Design the part that fixes a drone's lift motor and its controller to the end of an arm tube. Datum: the rotor's upright axis crossing the tube's axis; x points outward along the arm, z up.

- Tube: carbon, 50 mm outside, ending at x 25. It must not be crushed or split. An M5 bolt crosses it at x −55. Leads come up through a 24 mm hole at x −94.
- Motor: flat base at z 31, four M5 threads at x ±22, y ±33.
- Controller: on the same level, M4 screws from above at x −90, y 33 and x −104, y −33.
- Covers: one M4 screw a side at x −36, y ±38, z 26.
- On some arms, plates for a spray head bolt on below, M5 at x 17 and −37, z −35, 32 mm apart inside.
- Another arm passes below z −45.
- 625 N of lift, 40 N·m of motor torque. 2,000 a year.

Tube, motor base and controller all lie along one line, so one constant section can serve them all. I have it extruded in 6061-T6, saw it to 150 mm, and bore and drill it. At 2,000 a year this costs far less metal and cutting than a milled block.

The section is a split ring, 2.5 mm thick, under a 4 mm deck. The ring is extruded slightly small and bored to 50.05 mm, because a carbon tube needs even contact over its whole grip.

Two 5 mm jaws hang from the ring, 22 mm apart. Three M5 bolts draw them together and spread the clamping along the tube. On each bolt, between the jaws, goes an aluminium spacer 20.5 mm long, which stops them after 1.5 mm of closing. Without the spacers, three bolts at 5 kN each, 12.5 mm below the jaws' roots, would bend the 2.5 mm ring there to over 1,000 MPa, about four times the yield of 6061-T6, and could crush the tube. The jaws' outer faces are 32 mm apart, to suit the plates, and end at z −41. An M5 cross bolt through two flats keeps the tube from turning or sliding if the grip slackens. Its lock nut is only run up snug to the flat, because a tight bolt would squeeze the hollow tube.

Along the deck's edges run 10 mm square beads. They give the M4 threads enough depth and stiffen the deck under the motor's screws.

The part in CadQuery (millimetres):

```python
"""Motor mount."""

import cadquery as cq

SIDES = (1, -1)
CLEAR = {3: 3.4, 4: 4.5, 5: 5.5, 6: 6.6}
LEAD_IN = 0.4
TUBE_D = 50
MOUNT_FROM, MOUNT_TO, MOUNT_WALL, MOUNT_FLAT = -110, 40, 2.5, 28
DECK_Z, DECK_HALF, DECK_T, BEAD = 31, 38, 4, 10
JAW_OUT, JAW_T, JAW_END, JAW_BOLTS, JAW_BOLT_Z = 16, 5, -41, (17, -37, -90), -35
MOTOR_SCREWS = [(i * 22, j * 33) for i in SIDES for j in SIDES]
ESC_X = -99
ESC_SCREWS = [(ESC_X + 9, 33), (ESC_X - 5, -33)]
MOUNT_BOLT_X, LEAD_WAY_X, LEAD_WAY_D = -55, -94, 24
SHELL_SCREW = (-36, 26)


def bars(points, width, height, radius=0):
    """Bars along the whole mount, centred on the (y, z) points, with their long edges rounded."""
    bar = (
        cq.Workplane("YZ", origin=(MOUNT_FROM, 0, 0))
        .pushPoints(points)
        .rect(width, height)
        .extrude(MOUNT_TO - MOUNT_FROM)
    )
    return bar.edges("|X").fillet(radius) if radius else bar


def rod(d):
    """A round bar along the whole mount, on the tube's axis."""
    return cq.Workplane("YZ", origin=(MOUNT_FROM, 0, 0)).circle(d / 2).extrude(MOUNT_TO - MOUNT_FROM)


def mount_body():
    """A split ring with two jaws, under a deck for motor and controller."""
    body = (
        rod(TUBE_D + 2 * MOUNT_WALL)
        .union(bars([(0, 0)], 2 * MOUNT_FLAT, 12))
        .union(bars([(0, DECK_Z - DECK_T / 2)], 2 * DECK_HALF - BEAD, DECK_T))
        .union(bars([(0, DECK_Z - 5)], 20, 6))
        .union(bars([(s * (DECK_HALF - BEAD / 2), DECK_Z - BEAD / 2) for s in SIDES], BEAD, BEAD, 0.5))
        .union(bars([(s * 21.5, 21) for s in SIDES], MOUNT_WALL, 16))
        .union(bars([(s * (JAW_OUT - JAW_T / 2), JAW_END + 12) for s in SIDES], JAW_T, 24, 1))
    )
    # the bore, with a lead-in at both ends, then the split
    return (
        body.cut(rod(TUBE_D + 0.05))
        .faces("<X or >X")
        .edges(cq.selectors.RadiusNthSelector(-2))
        .chamfer(LEAD_IN)
        .cut(bars([(0, -20)], 2 * (JAW_OUT - JAW_T), 40))
    )


# motor and controller screws, and the way for the leads, from the top of the deck
deck = cq.Workplane("XY", origin=(0, 0, DECK_Z))
motor_holes = deck.pushPoints(MOTOR_SCREWS).circle(CLEAR[5] / 2).extrude(-BEAD)
esc_holes = deck.pushPoints(ESC_SCREWS).circle(4 / 2).extrude(-BEAD)
lead_way = deck.pushPoints([(LEAD_WAY_X, 0)]).circle(LEAD_WAY_D / 2).extrude(-14)

# bolts across the jaws and the tube
cross_holes = (
    cq.Workplane("XZ")
    .pushPoints([(x, JAW_BOLT_Z) for x in JAW_BOLTS] + [(MOUNT_BOLT_X, 0)])
    .circle(CLEAR[5] / 2)
    .extrude(MOUNT_FLAT, both=True)
)

# shell screws, one in each side of the deck
shell_hole = (
    cq.Workplane("XZ", origin=(0, -DECK_HALF, 0))
    .pushPoints([SHELL_SCREW])
    .circle(4 / 2)
    .extrude(-BEAD)
)

result = (
    mount_body()
    .cut(motor_holes)
    .cut(esc_holes)
    .cut(lead_way)
    .cut(cross_holes)
    .cut(shell_hole)
    .cut(shell_hole.mirror("XZ"))
)
```
